The electronics in a spraying drone's nose need a common floor, which also shuts their sealed cover from below. Datum: the drone's centreline, nose toward -y; all positions in mm.

- Frame: M6 threads at (±129.5, -229) and (±164.5, -264), on one level.
- Above: circuit board spacers, M3, at (±75, -214), (±75, -286), (±17, -214) and (±17, -286).
- Cover: its foam seal is 173 × 113 mm outside and 5 mm wide, centred at (0, -259). M3 screws at (±90.5, -246) and (±90.5, -298).
- Canopy posts, M3: (±92, -211) and (±92, -283).
- Below: two modules, M3 at x = ±18 and ±78, y = -267.
- Twenty leads of 2.5 to 4.5 mm leave the cover downward, sealed, ahead of the board. Antenna leads pass outside the cover.
- Barometers under the cover need outside pressure through two M12 × 1 membrane vents.
- The canopy's inside ends at x = ±173 and y = -323, and its front corners are cut off from (±173, -301) to (±152, -323). 300 a year.

Modules, board, cover and posts all bolt to one level, so the tray is a flat plate of 3 mm 5052, laser-cut, tapped and anodised. A plate also gives the foam seal an even face.

Three millimetres give an M3 screw six turns of thread, so no loose nuts are needed under the cover, where they could not be reached later. The frame screws pass through 6.6 mm holes.

The outline is 342 mm wide, to reach the outer frame screws, and runs from y = -202 to -316. That carries the whole seal with half a millimetre to spare. Its front corners are cut back to follow the canopy.

The twenty leads leave through one slot, 132 × 12 mm, at y = -301, which a single rubber seal can fill. Two windows of 26 × 34 mm at x = ±116 pass the antenna leads outside the cover. The vents screw in from below at y = -258 and -280, between the modules, and face down so that spray does not settle on them.

The model, in CadQuery:

```python
"""Avionics tray."""

import math
import cadquery as cq

FRONT, REAR = -1, 1
ROTOR_X = 767
ROTOR_Y = 577
ARM_ANGLE = {FRONT: 30, REAR: 26}
BEAM_X = 164.5
BLOCK_SCREW = 35
POST_X = 92
POST_YS = (-211, -283)
TRAY_T = 3
TRAY_SLOT, TRAY_SLOT_Y, TRAY_WINDOW, TRAY_WINDOW_AT = (132, 12), -301, (26, 34), (116, -272)
BOARD_Y = -250
BOARD_SCREW = (75, 36)
FC_SCREW = (17, 36)
MODULE_AT, MODULE_SCREW = (48, -267), 30
TRAY_VENT_YS, TRAY_VENT_THREAD = (-258, -280), (12, 1, 6)
COVER_SCREW_X = 90.5
COVER_SCREW_YS = (-246, -298)
CLEAR = {2.5: 2.9, 3: 3.4, 4: 4.5, 5: 5.5, 6: 6.6, 8: 8.4}
SIDES = (-1, 1)


def tan(angle):
    return math.tan(math.radians(angle))


BEAM_Y = {end: end * (ROTOR_Y - (ROTOR_X - BEAM_X) * tan(a)) for end, a in ARM_ANGLE.items()}
BLOCK_SCREWS = ((0, -BLOCK_SCREW), (-BLOCK_SCREW, 0), (0, BLOCK_SCREW))

CANOPY_POSTS = [(i * POST_X, y) for i in SIDES for y in POST_YS]
BOARD_SCREWS = [(i * BOARD_SCREW[0], j * BOARD_SCREW[1]) for i in SIDES for j in SIDES]
FC_SCREWS = [(i * FC_SCREW[0], j * FC_SCREW[1]) for i in SIDES for j in SIDES]
TRAY_VENTS = [(0, y) for y in TRAY_VENT_YS]
TRAY_SCREWS = [(i * (BEAM_X + x), BEAM_Y[FRONT] - y) for i in SIDES for x, y in BLOCK_SCREWS[1:]]
MODULE_SCREWS = [(i * MODULE_AT[0] + j * MODULE_SCREW, MODULE_AT[1]) for i in SIDES for j in SIDES]
COVER_SCREWS = [(i * COVER_SCREW_X, y) for i in SIDES for y in COVER_SCREW_YS]

half = [(104, -202), (118, -217), (171, -217), (171, -280), (140, -316)]
windows = (
    cq.Workplane("XY")
    .pushPoints([(i * TRAY_WINDOW_AT[0], TRAY_WINDOW_AT[1]) for i in SIDES])
    .rect(*TRAY_WINDOW)
    .extrude(TRAY_T)
    .edges("|Z")
    .fillet(6)
)
small_holes = [(x, BOARD_Y + y) for x, y in BOARD_SCREWS + FC_SCREWS] + MODULE_SCREWS + CANOPY_POSTS + COVER_SCREWS

result = (
    cq.Workplane("XY")
    .polyline(half + [(-x, y) for x, y in half[::-1]])
    .close()
    .extrude(TRAY_T)
    .edges("|Z")
    .fillet(5)
    .cut(windows)
    .pushPoints([(0, TRAY_SLOT_Y)])
    .slot2D(*TRAY_SLOT)
    .cutBlind(TRAY_T)
    .pushPoints(TRAY_SCREWS)
    .circle(CLEAR[6] / 2)
    .cutBlind(TRAY_T)
    .pushPoints(small_holes)
    .circle(3 / 2)
    .cutBlind(TRAY_T)
    .pushPoints(TRAY_VENTS)
    .circle(TRAY_VENT_THREAD[0] / 2)
    .cutBlind(TRAY_T)
)
```
